- Carries the coil of a 300 A smoothing choke and insulates it from the iron core.
- The core's middle limb is 50 × 50 with square corners. The window beside it is 25 wide and 75 high. A G10 spacer 2 thick, which sets the choke's air gap, is then laid across all the limbs, and the yoke on top of it.
- The coil is copper strip 1 thick, wound under tension straight onto this part: 16 turns with film between them. The wound coil is 65 high and 19.5 thick.
- Coil and core should stay at least 5 apart along the surface at top and bottom, and about 3 apart at the outer limb.
- Wound and varnished, the coil is lowered over the limb with this part inside it.
- The choke gets warm in use, from losses of about 120 W by estimate.
- 400 a year.

Strip wound under tension would crush a paper sleeve at its corners, so the former is a stiff square tube of G10 laminate. It is sawn from stock tube and needs no mould at 400 a year.

- **Inside 51 mm:** 0.5 mm of play on each side lets the finished coil slide down over the 50 mm limb.
- **Wall 2 mm:** outside it measures 55 mm. Across the 25 mm window, play, wall and coil take 0.5 + 2 + 19.5 = 22 mm, and 3 mm are left to the outer limb.
- **Height 74.5 mm:** the window less 0.5 mm of play for the saw. At the full 75 mm, a former only 0.2 mm too long would hold spacer and yoke off the limbs and widen the 2 mm air gap by a tenth. Sawn to ±0.3 mm, this one is 74.8 mm high at most and stays clear of the spacer. The 65 mm coil is wound 5 mm from the lower end, so 5 mm of bare former separates it from the iron there. Above the coil, 4.5 mm of bare former and the 2 mm edge of its wall make 6.5 mm along the surface to the limb.
- **Corners:** rounded to 3 mm outside, so the strip bends round them instead of over a sharp edge. Inside, the radius is only 1 mm, which clears the limb's square corners.

The part in FreeCAD (millimetres):

```python
"""Choke former."""

import FreeCAD as App
import Part
from FreeCAD import Vector

CHOKE = 150
FORMER = CHOKE / 3 + 5
FORMER_WALL = 2
FORMER_PLAY = 0.5  # under the spacer, so that a tube sawn long doesn't widen the air gap


def prism(span, size, r):
    """A square block over a span of Z, centred on the axis, with rounded upright edges."""
    low, high = span
    block = Part.makeBox(size, size, high - low, Vector(-size / 2, -size / 2, low))
    upright = [e for e in block.Edges if e.BoundBox.ZLength > (high - low) / 2]
    return block.makeFillet(r, upright)


span = (CHOKE / 6, CHOKE * 2 / 3 - FORMER_PLAY)
former = prism(span, FORMER, 3).cut(prism(span, FORMER - 2 * FORMER_WALL, 3 - FORMER_WALL))

result = former
Part.show(result)
```
